Connects a small mitre gear to the input of a strain wave reducer in a robot's hand.

- Datum: the end face of the reducer's hollow input shaft, Ø34 outside, with six M3 threads on a 27.5 mm circle.
- Mitre gear: 20 teeth, module 1.5, bore 10, finished to 9.99, with a 3 mm keyway, hub Ø16. It meets its mate on an axis 38.5 mm from the datum.
- The gear's back stands 25 mm from that axis, on a shim of nominally 1 mm.
- The gear has no bearing of its own.
- Housing bore round it all: Ø48.
- Torque 1.6 N m at peak (56 N m at the tool, divided by 50 and by the reducer's efficiency of about 0.7), reversing, at 4,330 rpm.
- In grease. 200 a year.

With no bearing at the gear, the stub must continue the reducer's shaft, true and stiff. A single turned piece does that, in C45.

A Ø39 flange fits over the Ø34 shaft end with a 3 mm deep register, which centres it more closely than screws could. Six 3.4 mm holes pass the M3 screws through the remaining 4 mm. The flange clears the housing by 4.5 mm all round.

The shim's seat follows from the gear: 38.5 − 25 − 1 = 12.5 mm from the datum. Up to there the stem is Ø16, which gives the shim a shoulder and leaves room for the screw heads. Beyond it a 14 mm long seat, ground to Ø10.01, takes the gear with a press of 0.02 mm.

A 3 mm keyway secures the drive. Taking only the 8.2 mm left beneath it, 1.6 N m gives about 15 MPa in shear, so the steel needs no hardening. The screw circle stands 9° from the keyway.

CAD program (CadQuery, mm):

```python
"""J6 input stub."""

import math
import cadquery as cq

LEAD = 0.5  # chamfer at seats and spigots
BEARING_FIT = 0.01  # the gear's seat is ground this much over its nominal size
CLEAR = {3: 3.4, 4: 4.5, 5: 5.5, 6: 6.6, 8: 9, 10: 11, 12: 13.5}


def chamfered(points):
    """The corners of a turned outline of (diameter, z) or (diameter, z, chamfer), as (radius, z)."""
    corners, out = [cq.Vector(p[0] / 2, p[1]) for p in points], []
    for k, point in enumerate(points):
        here, sides = corners[k], (corners[k - 1], corners[(k + 1) % len(points)])
        out += [here + (side - here).normalized() * point[2] for side in sides] if len(point) > 2 else [here]
    return [(p.x, p.y) for p in out]


def journal(d):
    return round(d + BEARING_FIT, 3)


KEY = (3, 10, 1.8, 1.4)  # DIN 6885 A on the 10 mm seats of the small mitre gears: width, length, depth in the shaft and in the hub


def key_seat(d, z):
    """The cutter of a shaft's keyway on +x."""
    plane = cq.Plane(origin=(d / 2 - KEY[2], 0, z), xDir=(0, 0, 1), normal=(1, 0, 0))
    return cq.Workplane(plane).slot2D(KEY[1], KEY[0]).extrude(KEY[0])


class Gear:
    def __init__(self, module, teeth):
        self.module = module
        self.teeth = teeth

    @property
    def pitch(self):
        return self.module * self.teeth


class Wave:
    """A closed strain wave reducer with a crossed roller bearing: its flange seats on z = 0, the output looks up."""

    def __init__(self, output, shaft, end):
        self.output = output  # diameter, height, circle, count
        self.shaft = shaft  # bore, diameter, length
        self.end = end  # input end: diameter, circle of six M3


J6_REDUCER = Wave(output=(62, 19, 46, 8), shaft=(21, 26, 51.5), end=(34, 27.5))


def wave_input_end(unit):
    return unit.output[1] + 1 - unit.shaft[2]


class Mitre:
    """A hardened stock mitre gear: the cone's apex is the origin, the hub lies toward +z and a tooth on +x."""

    def __init__(self, gear, face, bore, back):
        self.gear = gear
        self.face = face
        self.bore = bore
        self.back = back  # mounting distance

    @property
    def seat(self):
        """The shoulder or the bearing's inner ring, behind the shim."""
        return self.back + MITRE_SHIM


SMALL_MITRE = Mitre(Gear(1.5, 20), face=6, bore=10, back=25)
MITRE_SHIM = 1  # each gear has its own, picked from 0.5 to 1.5 in steps of 0.05 once its seat is gauged from the crossing axis
MITRE_KEY_AT = 19


def mitre_front(mitre):
    """From the apex to the face inside the teeth."""
    cone = mitre.gear.pitch / math.sqrt(2)
    return math.ceil((cone + 1.25 * mitre.gear.module) / math.sqrt(2) * (cone - mitre.face) / cone)


TRANSFER = Gear(1.25, 36)  # the three like spur gears in a row that drive the mate
TRANSFER_X = -2 * TRANSFER.pitch  # the mate's axis, along the hand from the wrist's centre
SPINDLE_FRONT = mitre_front(SMALL_MITRE)
CROSS_D = journal(SMALL_MITRE.bore)
J6_SEAT = -160
STUB_AT = J6_SEAT - wave_input_end(J6_REDUCER)  # the reducer's input end, counted likewise; the stub is drawn with it at z = 0
STUB_SHOULDER = TRANSFER_X - SMALL_MITRE.seat - STUB_AT
STUB = [(0, 0), (J6_REDUCER.end[0], 0), (J6_REDUCER.end[0], -3, LEAD), (39, -3, LEAD), (39, 4, LEAD), (16, 4), (16, STUB_SHOULDER), (CROSS_D, STUB_SHOULDER),
        (CROSS_D, STUB_SHOULDER + SMALL_MITRE.seat - SPINDLE_FRONT, LEAD), (0, STUB_SHOULDER + SMALL_MITRE.seat - SPINDLE_FRONT)]
STUB_KEY_AT, STUB_TURN = STUB_SHOULDER + SMALL_MITRE.seat - MITRE_KEY_AT, 180 / SMALL_MITRE.gear.teeth
STUB_HOLES = (
    cq.Workplane("XY", origin=(0, 0, 4))
    .polarArray(J6_REDUCER.end[1] / 2, STUB_TURN, 360, 6)
    .circle(CLEAR[3] / 2)
    .extrude(-4)
)

stub = (
    cq.Workplane("XZ")
    .polyline(chamfered(STUB))
    .close()
    .revolve(360, (0, 0, 0), (0, 1, 0))
    .cut(STUB_HOLES)
    .cut(key_seat(SMALL_MITRE.bore, STUB_KEY_AT))
)

result = stub
```
